- Seals the service opening in the floor of a firefighting robot's drive compartment to IP65.
- Datum: centre of the opening, which is 472 × 380 mm with R12 corners.
- The closing plate is flat, 532 × 440 mm, with R30 corners.
- Fourteen M8 screws clamp it, at (0, ±206), (±125, ±206), (±248, ±202) and (±252, ±68).
- A steel washer, 20 mm across and 2 mm thick, sits round each screw between the two steel faces and sets their gap.
- Environment: spray, puddles, mud and washing-down; the joint is opened at every drive service.
- Needed: 100 a year.

The washers fix the gap at 2 mm, so the seal's free thickness decides its squeeze. I take 2.5 mm sheet, which is pressed by a fifth however hard the screws are tightened.

EPDM stands up to water and weather. It swells in oil, so spilt gear oil must be wiped off.

The frame is 30 mm wide and follows the plate's edge. Its inside follows the opening. The screw holes are 20.5 mm, so that each washer drops through and bears on steel. At the closest screws that leaves 5.75 mm of rubber on the inner side, an unbroken line round the opening. The tapped holes go right through the floor, so thread lock must seal the screws.

A laser cuts the frame from sheet in one piece. It has no corner joints to leak, and 100 a year don't pay for a cutting die.

CAD program (FreeCAD, mm):

```python
"""Belly gasket. The centre of the opening, the brief's datum, lies at (0, 240) here."""

import FreeCAD as App
import Part
from FreeCAD import Vector

SIDES = (-1, 1)  # right, left
RUBBER_T = 2.5
LID_LAP = 30
BELLY_OPENING = [(236, 50), (236, 430), (-236, 430), (-236, 50)]
BELLY_SCREWS = [*((s * x, y) for s in SIDES for x, y in ((125, 34), (248, 38), (252, 172), (252, 308), (248, 442), (125, 446))), (0, 34), (0, 446)]


def holes(d, points):
    """Round holes."""
    return [Part.makeCylinder(d / 2, RUBBER_T, Vector(x, y, 0)) for x, y in points]


opening = Part.Face(Part.makePolygon([Vector(x, y, 0) for x, y in BELLY_OPENING + BELLY_OPENING[:1]]))
screws = BELLY_SCREWS

lid = opening.makeOffset2D(LID_LAP).extrude(Vector(0, 0, RUBBER_T))

window = opening.extrude(Vector(0, 0, RUBBER_T))
corners = [e for e in window.Edges if e.BoundBox.ZLength > RUBBER_T / 2]
window = window.makeFillet(12, corners)

gasket = lid.cut([window, *holes(20.5, screws)])  # a steel washer in each hole limits the squeeze

result = gasket
Part.show(result)
```
